- The moving plate at the top of a three-legged parallel robot arm; it carries a free-swinging wrist and 9 kg.
- Datum: the centre, on the plane of the leg joints.
- Three legs, 120 degrees apart. Each holds a 6 mm cross shaft, set tangentially 62 from the centre, with ball joints at 33 each side of its middle. Spacers leave 19 between them for this part.
- The wrist's round base is 86 across and sits on top, 7 above the datum. It has a 40 mm spigot, 5 deep, and three M4 screws from above on a 35 radius, midway between the legs.
- Under the spigot hangs an encoder that reaches 8 below the datum, and 19 from the centre at its plug.
- Loads: 300 N from a leg in any direction, indoors.
- Three pieces a year.

The wrist base gives the middle its shape: a disc of 86, with three M4 threads on the 35 radius. The legs add three lugs, 19 wide to fill the space between the spacers. They reach out to 70, which leaves 5 mm of metal beyond each 6 mm hole.

One thickness of 14 serves disc and lugs, with 4 mm above and below the cross holes. A leg's 300 N acts 19 mm outside the disc: 5,700 N mm on a section of 19 × 14 is 9 MPa. Fillets of 4.5 join the lugs to the disc and suit an ordinary end mill.

The bore is 40 right through. The upper part centres the spigot, and the rest clears the encoder's plug by 1 mm and lets its cable out below. I mill the piece from 6061 plate. The positions of the three cross holes set how level the wrist stands, so I spot and drill them all at one height from the same face. Reaming then gives them the size to fit their shafts; it doesn't correct their positions.

CAD program (FreeCAD, mm):

```python
"""Platform."""

import math
import FreeCAD as App
import Part
from FreeCAD import Vector

LEAD_IN = 0.4
PLATFORM_R = 62
LEGS = (90, 210, 330)
LINK_T = 19
CROSS_D = 6
PLATFORM_D, PLATFORM_T, LUG_END, PLATFORM_BORE, PLATFORM_CIRCLE = 86, 14, 70, 40, 35
LUG_FILLET = 4.5
Z_AXIS = Vector(0, 0, 1)
TO_Y = App.Rotation(Vector(1, 0, 0), -90)


def sin(degrees):
    return math.sin(math.radians(degrees))


def cos(degrees):
    return math.cos(math.radians(degrees))


def polar(radius, degrees):
    return radius * cos(degrees), radius * sin(degrees)


def ring(radius, count, z, start=0):
    return [App.Placement(Vector(*polar(radius, start + 360 * k / count), z), App.Rotation())
            for k in range(count)]


def holes(shape, d, depth, places):
    """Holes that go in along each place's -z."""
    for place in places:
        tool = Part.makeCylinder(d / 2, depth, Vector(0, 0, -depth))
        tool.Placement = place
        shape = shape.cut(tool)
    return shape


def seats(shape, d, depth, places):
    """Bores with a lead-in."""
    shape = holes(shape, d, depth, places)
    for place in places:
        tool = Part.makeCone(d / 2, d / 2 + LEAD_IN, LEAD_IN, Vector(0, 0, -LEAD_IN))
        tool.Placement = place
        shape = shape.cut(tool)
    return shape


def make_outline():
    """Disc with three lugs, filleted where the lugs leave the disc."""
    r, half = PLATFORM_D / 2, LINK_T / 2
    # Fillet centre, in the frame of a lug along x
    cy = half + LUG_FILLET
    cx = math.sqrt((r + LUG_FILLET) ** 2 - cy ** 2)
    angle = math.degrees(math.atan2(cy, cx))
    tx, ty = polar(r, angle)
    dx, dy = polar(LUG_FILLET, (angle + 180 + 270) / 2)
    mx, my = cx + dx, cy + dy

    edges = []
    for azimuth in LEGS:
        turn = App.Rotation(Z_AXIS, azimuth)

        def point(x, y):
            return turn.multVec(Vector(x, y, -PLATFORM_T / 2))

        edges += [
            Part.Arc(point(tx, -ty), point(mx, -my), point(cx, -half)).toShape(),
            Part.LineSegment(point(cx, -half), point(LUG_END, -half)).toShape(),
            Part.LineSegment(point(LUG_END, -half), point(LUG_END, half)).toShape(),
            Part.LineSegment(point(LUG_END, half), point(cx, half)).toShape(),
            Part.Arc(point(cx, half), point(mx, my), point(tx, ty)).toShape(),
            Part.Arc(point(tx, ty), point(*polar(r, 60)), point(*polar(r, 120 - angle))).toShape(),
        ]
    return Part.Face(Part.Wire(edges))


def make_platform():
    platform = make_outline().extrude(Vector(0, 0, PLATFORM_T))
    platform = seats(platform, PLATFORM_BORE, PLATFORM_T,
                     [App.Placement(Vector(0, 0, PLATFORM_T / 2), App.Rotation())])
    platform = holes(platform, 4, PLATFORM_T, ring(PLATFORM_CIRCLE, 3, PLATFORM_T / 2, LEGS[0] + 60))
    platform = holes(platform, CROSS_D, LINK_T,
                     [App.Placement(Vector(0, 0, 0), App.Rotation(Z_AXIS, azimuth)) *
                      App.Placement(Vector(PLATFORM_R, LINK_T / 2, 0), TO_Y) for azimuth in LEGS])
    return platform


result = make_platform()
Part.show(result)
```
